Body of a filament feeder, mounted on a NEMA 17 motor. Datum: shaft axis at the mounting face; x toward the tower, y up, z along the shaft.

- Motor: behind the 1.5 mm steel flange of its bracket, on which the body lies. 22 mm pilot standing 0.5 proud of the flange, M3 holes at (±15.5, ±15.5).
- Toothed wheel: 12.6 across, on the shaft, teeth centred at z = 9.5.
- Filament, 1.75: comes down at x = 7, z = 9.5, pushed with 27 N, and leaves below through a fitting with an M6 thread 4 long.
- Lever: pivots on the screw at (15.5, 15.5), on a bush that stands at z = 3.5. It sweeps the space above z = 3.8, from the wheel's height upward.
- Spring: 8 across, upright at x = −11.5, z = 9.5, from y = −11.5 to 10.5 with no filament, about 28 N while feeding. It needs an M3 peg.

The bracket's back is at x = 22.5, behind the mounting face. Make 1,500 a year.

The filament's outlet, the spring's seat and the motor's pilot must hold their places to each other, so they share one block: 6061 aluminium, 42 x 42 x 15 mm, milled from flat bar.

Above y = −11.5 the block is cut down to a 3.5 mm base, which frees the space for wheel and lever. What remains below is a wall 9.5 mm thick. From below it takes the M6 thread for the fitting. From above, a 2.2 mm bore with a 5 mm mouth catches the filament as it leaves the wheel. An M3 hole beside it holds the spring's peg.

The pilot bore is 22.2 mm and centres the body on the motor. Two screws go through the full wall and one through the lever's pivot. The fourth, at (−15.5, 15.5), is countersunk, because the lever passes only 0.3 mm over the base there.

The part in CadQuery (millimetres):

```python
"""Feeder body."""

import cadquery as cq

M3_CLEAR = 3.4
COUNTERSINK_D = 6.8
NEMA_HOLES = 31
NEMA_PILOT = 22
FEEDER_FITTING = (8, 7, 4)
FEEDER_W, FEEDER_T, FEEDER_BASE, FEEDER_WALL_TOP = 42, 15, 3.5, -11.5
FILAMENT_X = 7
FILAMENT_Z = 9.5
FILAMENT_BORE = 2.2
OUTLET_MOUTH = 5
FEEDER_PILOT, OUTLET_TAP = NEMA_PILOT + 0.2, FEEDER_FITTING[2] + 1.5
FEEDER_SPRING_X = -11.5


def both(x, y):
    return [(-x, y), (x, y)]


def tapped_hole(plane, d, thread, drilled, flat=False):
    """Blind coarse M3, M6 or M7 hole along the plane's +y, with its drill's point or a flat floor."""
    core = {3: 2.5, 6: 5, 7: 6}[d] / 2
    return (
        plane.polyline([(0, 0), (d / 2, 0), (d / 2, thread), (core, thread), (core, drilled), (0, drilled + (0 if flat else 0.6 * core))])
        .close()
        .revolve(360, (0, 0), (0, 1))
    )


half = NEMA_HOLES / 2
above_base = (
    cq.Workplane("XY", origin=(0, FEEDER_WALL_TOP, FEEDER_BASE))
    .box(FEEDER_W, FEEDER_W, FEEDER_T, centered=(True, False, False))
)
outlet = cq.Workplane("XY", origin=(FILAMENT_X, -FEEDER_W / 2, FILAMENT_Z))

result = (
    cq.Workplane("XY")
    .box(FEEDER_W, FEEDER_W, FEEDER_T, centered=(True, True, False))
    .cut(above_base)
    .pushPoints([(0, 0)])
    .circle(FEEDER_PILOT / 2)  # NEMA 17
    .cutThruAll()
    .pushPoints([*both(half, -half), (half, half)])
    .circle(M3_CLEAR / 2)
    .cutThruAll()
    .copyWorkplane(cq.Workplane("XY", origin=(0, 0, FEEDER_BASE)))
    .pushPoints([(-half, half)])
    .cskHole(M3_CLEAR, COUNTERSINK_D, 90)
    .cut(tapped_hole(outlet, 6, OUTLET_TAP, OUTLET_TAP + 1.5))
    .copyWorkplane(cq.Workplane("ZX", origin=(0, FEEDER_WALL_TOP, 0)))
    .pushPoints([(FILAMENT_Z, FILAMENT_X)])
    .cskHole(FILAMENT_BORE, OUTLET_MOUTH, 90)
    .pushPoints([(FILAMENT_Z, FEEDER_SPRING_X)])
    .hole(3)  # M3 for the spring's peg
)
```
